Each face of a splice closure's organiser needs a flat backing that joins its plastic mouldings to a central steel post; with two faces that makes 8,000 a year. Heights are from the closure's lower end. The post is 25 mm wide, ends at 805 mm and has 4.2 mm holes on its centre line at 345, 495, 633 and 771 mm. It is a bent channel: one edge of each face is rounded to a radius of 6 mm, so the flat ends 6.5 mm from the centre line on that side. The mouldings have 3.4 mm screw holes at ±68 mm from the centre line at 358 mm, at ±24 mm at 430 mm, and at ±37 mm at 494.5 mm and every 69 mm above, five rows in all. Hooks pass behind the mouldings from 98 mm outward and must stay free. A hand may press 100 N on one of the upper screws. The part may weigh 600 g.

The mass limit rules out steel: a 2 mm stainless plate of this size would weigh about 1.4 kg. In 5052-H32 aluminium it weighs about 465 g.

I cut it flat on the laser, with every hole in the same cut. It is 184 mm wide, so its edges stop at 92 mm and leave the hooks free. It runs from 333 mm up to the post's top at 805 mm.

The screws are ST2.9 tapping screws into 2.3 mm pilot holes, so there are no nuts to hold behind the plate. Four 4.2 mm holes take the rivets to the post. With 100 N on a screw at 37 mm, the lever to the post's flat is 30.5 mm on the side of the rounded edge. A strip 69 mm high then carries about 66 MPa, well under the yield of roughly 190 MPa.

CAD program (CadQuery, mm):

```python
"""Back plate."""

import cadquery as cq

spine_top = 805
rivet_zs, rivet_hole = (345, 495, 633, 771), 4.2
back_w, back_t = 184, 2
screw_pilot = 2.3
block_z, block_h = 308, 152
block_screws = [(s * x, y) for s in (1, -1) for x, y in ((68, 50), (24, 122))]
plates, seats, seat_pitch = 5, 6, 11.5
plate_z, plate_h = block_z + block_h, seats * seat_pitch
plate_screws = [(s * 37, plate_h / 2) for s in (1, -1)]


def face_screws():
    """Places of the screws of one face, y from the floor."""
    return [(x, block_z + y) for x, y in block_screws] + [(x, plate_z + k * plate_h + y) for k in range(plates) for x, y in plate_screws]


back_h = spine_top - block_z - 25

result = (
    cq.Workplane("XY")
    .center(0, spine_top - back_h / 2)
    .rect(back_w, back_h)
    .extrude(back_t)
    .edges("|Z")
    .fillet(5)
    .faces(">Z")
    .workplane(origin=(0, 0, 0))
    .pushPoints(face_screws())
    .hole(screw_pilot)
    .faces(">Z")
    .workplane(origin=(0, 0, 0))
    .pushPoints([(0, z) for z in rivet_zs])
    .hole(rivet_hole)
)
```
